The rotor is the spinning centre of a roulette wheel: it has a ring for the numbers and catches an 8 mm ball in one of 38 equal pockets.

Heights count from the bowl's floor, radii from the axis. The bowl's slope delivers the ball at radius 84.5, height 26; below that the bowl's wall narrows to radius 84 at the floor. A fixed 8 mm pin stands in the middle, 29 mm high, with a 10 mm shoulder at height 5. Two ball bearings, 8 x 16 x 5 mm, run on it with lower faces at 5 and 23, and stay in the rotor when it is lifted off. A metal turret sits on top at height 37. Its 17 mm spigot reaches 6.5 mm down, with two opposite keys 4 mm wide and 2.6 mm deep, out to radius 9.6. Players spin the rotor by it.

A hand on the turret presses down with 100 N. The rotor should look like brass. 5,000 a year.

Thirty-eight pockets, a number ring and bearing seats in one piece mean injection moulding: ABS with a 2.2 mm wall, then brass plated.

The rim's radius is 83 mm, which leaves 1.4 mm to the bowl, far too little for the ball. Its edge lies 1.5 mm below the slope's end, so the ball steps down onto the ring, which falls 3.5 mm toward the pockets. The cone inside slopes outward and sends the ball back.

The pockets centre on radius 61, where the pitch is 10.1 mm. Dividers 1.3 mm thick leave 8.8 mm for the ball. They are 3.5 mm high with rounded crests, so the ball can't balance there.

The bearings press in from opposite ends, each against its own shoulder. The seats are moulded at 15.92 mm for a light grip, with a tapered lead-in. A hand's load passes through the lower shoulder alone. On top, a 7 mm deep socket and two 4.4 mm notches take the turret's spigot and keys. The seats and the socket are masked before plating: a layer of some 0.02 mm would take 0.04 mm off each bore and tighten its 0.08 mm grip by half.

The part in FreeCAD (millimetres):

```python
"""Rotor. Number ring, pockets and cone round a hub; a bearing is pressed in from each end, against a shoulder of its own.

z = 0 lies 47 mm above the bowl's floor, so the floor is at z = -47.
"""

import FreeCAD as App
import Part
from FreeCAD import Vector
from math import radians, sin, tan

FIT = 0.4
DRAFT = 1
ROOT_R = 0.6
ROTOR_RIM, RING_FOOT, CONE_FOOT, CONE_TOP, POST_TOP = (83, -22.5), (68, -26), (54, -27), (14, -18), (10.5, -10)
ROTOR_WALL = 2.2
POCKETS = 38
POCKET_Z = -30
DIVIDER_T = 1.3
BEARING_D = 16
BEARING_W = 5
BEARING_ZS = (-42, -24)
HUB_END, ROTOR_SHOULDER_D, GRIP, LAND, LEAD_IN = -43, 14, 0.08, 3, 0.25
SOCKET_D, SOCKET_DEPTH, KEY_W, KEY_H = 17, 7, 4, 3
SLOPE = tan(radians(DRAFT))
AXIS = Vector(0, 0, 1)


def section(*corners):
    """A half section to revolve, through (radius, height) or (radius, height, fillet)."""
    points = [Vector(corner[0], 0, corner[1]) for corner in corners]
    edges = []
    last = points[0]
    for i in range(1, len(points)):
        point = points[i]
        if len(corners[i]) == 3:
            radius = corners[i][2]
            back = (points[i - 1] - point).normalize()
            ahead = (points[(i + 1) % len(points)] - point).normalize()
            half = back.getAngle(ahead) / 2
            start = point + back * (radius / tan(half))
            middle = point + (back + ahead).normalize() * (radius / sin(half) - radius)
            end = point + ahead * (radius / tan(half))
            edges.append(Part.LineSegment(last, start).toShape())
            edges.append(Part.Arc(start, middle, end).toShape())
            last = end
        else:
            edges.append(Part.LineSegment(last, point).toShape())
            last = point
    edges.append(Part.LineSegment(last, points[0]).toShape())
    return Part.Face(Part.Wire(edges))


(r0, z0), (r1, z1), (r2, z2), (r3, z3), (r4, z4) = ROTOR_RIM, RING_FOOT, CONE_FOOT, CONE_TOP, POST_TOP
w, low, seat, (lower, upper) = ROTOR_WALL, HUB_END, BEARING_D - GRIP, BEARING_ZS

# its crest is rounded, so that the ball rolls off it
length, height = r1 - r2 + 0.6, z1 - POCKET_Z - 0.5
inset = height * SLOPE
divider = Part.makeWedge(
    -length / 2, 0, -DIVIDER_T / 2, -DIVIDER_T / 2 + inset, -length / 2 + inset,
    length / 2, height, DIVIDER_T / 2, DIVIDER_T / 2 - inset, length / 2 - inset,
).rotated(Vector(0, 0, 0), Vector(1, 0, 0), 90)
crest = [
    edge for edge in divider.Edges
    if edge.BoundBox.ZMin > height - 0.1 and edge.BoundBox.XLength > length / 2
]
divider = divider.makeFillet(0.55, crest).translated(Vector((r1 + r2) / 2, 0, POCKET_Z))
dividers = [divider.rotated(Vector(0, 0, 0), AXIS, i * 360 / POCKETS) for i in range(POCKETS)]

# the number ring falls from its very edge, so that the ball can't perch there
part = section(
    (0, z4), (r4, z4), (r4 + 0.2, z3 + 1, 2), (r3, z3), (r2, z2, 1), (r2 + 1, POCKET_Z), (r1 - 1, POCKET_Z), (r1, z1, 1),
    (r0 - 0.1, z0, 0.5), (r0, z1), (r0 - w, z1), (r0 - w - 0.1, z0 - w - 0.5, ROOT_R),
    (r1 + w, z1 - 0.8 * w, 1), (r1 - 1 + w - 0.3, POCKET_Z - w, 2), (r2 + 1 - w + 0.3, POCKET_Z - w, 2), (r2 - w + 0.3, z2 - 0.8 * w, 1),
    (r4, z3 - 0.7 * w, 1), (r4 - 0.3, low), (0, low),
).revolve(Vector(0, 0, 0), AXIS, 360)
part = part.fuse(dividers)
floors = [
    face for face in part.Faces
    if isinstance(face.Surface, Part.Plane) and abs(face.CenterOfMass.z - POCKET_Z) < 0.1
]
part = part.makeFillet(ROOT_R, [edge for face in floors for edge in face.Edges])

# socket and shoulder narrow by the draft; each seat has a long lead-in, then a parallel land that grips
bore = section(
    (0, z4),
    ((SOCKET_D - GRIP) / 2, z4),
    ((SOCKET_D - GRIP) / 2 - SOCKET_DEPTH * SLOPE, z4 - SOCKET_DEPTH),
    (seat / 2 + LEAD_IN, z4 - SOCKET_DEPTH),
    (seat / 2, upper + LAND),
    (seat / 2, upper),
    (ROTOR_SHOULDER_D / 2 - (upper - lower - BEARING_W) * SLOPE, upper),
    (ROTOR_SHOULDER_D / 2, lower + BEARING_W),
    (seat / 2, lower + BEARING_W),
    (seat / 2, lower + BEARING_W - LAND),
    (seat / 2 + LEAD_IN, low),
    (0, low),
).revolve(Vector(0, 0, 0), AXIS, 360)

# notches for the turret's keys
notches = Part.makeBox(2 * r3, KEY_W + FIT, KEY_H, Vector(-r3, -(KEY_W + FIT) / 2, z4 - KEY_H))

result = part.cut(bore).cut(notches)
Part.show(result)
```
